Four of these let a crane lift a complete 400 kg vehicle by its cabinet frame. Each takes an M12 eye bolt, put in from above through a hole in the deck.

Datum: the eye bolt's axis, with z = 0 at the deck's underside.
- The frame's long rail is a mild steel tube, 40 × 40 × 3 mm. Its side lies at x 38.5 and its top at z = 0.
- A crossing tube can lie 20 mm from the axis along the rail, on either side.
- The eye bolt's thread reaches about 16 mm below z = 0.
- Slings seldom share evenly: assume that two of the four carry everything, 2 kN each, straight up.
- The deck rests on the rail and must lie flat over this part.

Indoor use; 480 are needed a year.

Each lug is a short cantilever: 2 kN acts 38.5 mm from the rail. I cut it by laser from 15.88 mm S235, the same steel as the rail, and weld it to the rail's side.

The crossing tube allows 20 mm to each side of the axis, so the lug is 36 mm wide and keeps 2 mm clear. At the weld the bending is 2,000 × 38.5 = 77 N m on a section modulus of 1,513 mm³. That gives 51 MPa, under a quarter of the steel's yield.

The thickness also gives the M12 thread 1.3 diameters, which matches the eye bolt's reach. The thread goes right through, so dirt and coating can't collect at its bottom. Beyond the axis the lug runs on for 18 mm, with both free corners rounded to 12 mm. Its top is flat and level with the rail, so the deck lies on both.

The part in FreeCAD (millimetres):

```python
"""Lifting lug. About its thread, with z = 0 at its own underside: the deck's underside, the brief's z = 0, is at z = BAR here.
It is welded to the long rail, under a plug of the deck."""

import FreeCAD as App
import Part
from FreeCAD import Vector

SHEET = 1.52
BAR = 15.88
HALF_W = 410
TUBE = 40
FRAME_X = HALF_W - SHEET - TUBE / 2
PLUGS, PLUG_D, EYE_M = [(x, y) for x in (-330, 330) for y in (-592, 552)], 36, 12  # the plugs close the threads for four lifting eyes

rail, r = FRAME_X - TUBE / 2 - abs(PLUGS[0][0]), PLUG_D / 2
lug = Part.makeBox(rail + r, 2 * r, BAR, Vector(-r, -r, 0))
corners = [e for e in lug.Edges if e.CenterOfMass.x < 0 and abs(e.CenterOfMass.z - BAR / 2) < 0.01]
lug = lug.makeFillet(12, corners)
result = lug.cut(Part.makeCylinder(EYE_M / 2, BAR))

Part.show(result)
```
